A sewer-camera feeder is built from pairs of parallel plates. This piece spaces them, and at several places it is also the axle of a guide roller.

- Plates' facing sides: 22 mm apart.
- Each plate has a locating hole 7 mm across and 2.2 mm deep, with a hole for an M4 screw through its middle, except at one roller, whose axle is only shut in between the plates. Screws reach up to 10 mm into the spacer.
- Rollers: bore 10.1 mm, 21.4 mm wide. At one place a lever with a 10.05 mm bore swings on it.
- Load: up to 260 N across the middle, from a taut rod.
- Wet, gritty surroundings; slow turning.
- One piece for all places: thirteen in each machine, 2,600 a year.

The piece has to set the gap, locate both plates and serve as an axle, so I make it a plain round part, turned from aluminium bar in one pattern for every place.

The body is 22 mm long between its shoulders and 9.95 mm across, which runs in both the 10.1 and the 10.05 mm bore. A 6.95 mm pilot, 2 mm long, stands at each end. It enters the plate's hole without touching the bottom, so the shoulders set the gap and the pilots carry side load instead of the screws.

A 3.3 mm hole runs right through, and each end is threaded M4 for 11 mm, which takes the 10 mm of screw.

With 260 N at mid-span over about 24 mm the moment is 1.6 N m. That makes some 16 MPa in the body, so aluminium is enough and saves mass thirteen times over.

CAD program (OpenSCAD, mm):

```openscad
// Stay.

$fn = 96;

THREAD = 4;
PITCH = 0.7;
LEAD_IN = 0.4;
INNER = 11;
STAY_D = 9.95;
STAY_PILOT = 7;
STAY_PILOT_L = 2;
STAY_THREAD = 11;

end = INNER + STAY_PILOT_L;
eps = 0.01;


// A shaft from z = -end to z = end, with chamfered outer corners.
module shaft(d, end, edge = LEAD_IN) {
    rotate_extrude()
        polygon([
            [0, -end],
            [d / 2 - edge, -end],
            [d / 2, -end + edge],
            [d / 2, end - edge],
            [d / 2 - edge, end],
            [0, end]
        ]);
}


// A hole down from z = 0.
module hole(d, depth) {
    translate([0, 0, -depth])
        cylinder(d = d, h = depth + eps);
}


difference() {
    union() {
        shaft(STAY_PILOT - 0.05, end);
        shaft(STAY_D, INNER);
    }
    cylinder(d = THREAD - PITCH, h = 2 * (end + eps), center = true);
    for (way = [0, 1])
        mirror([0, 0, way])
            translate([0, 0, end])
                hole(THREAD, STAY_THREAD);
}
```
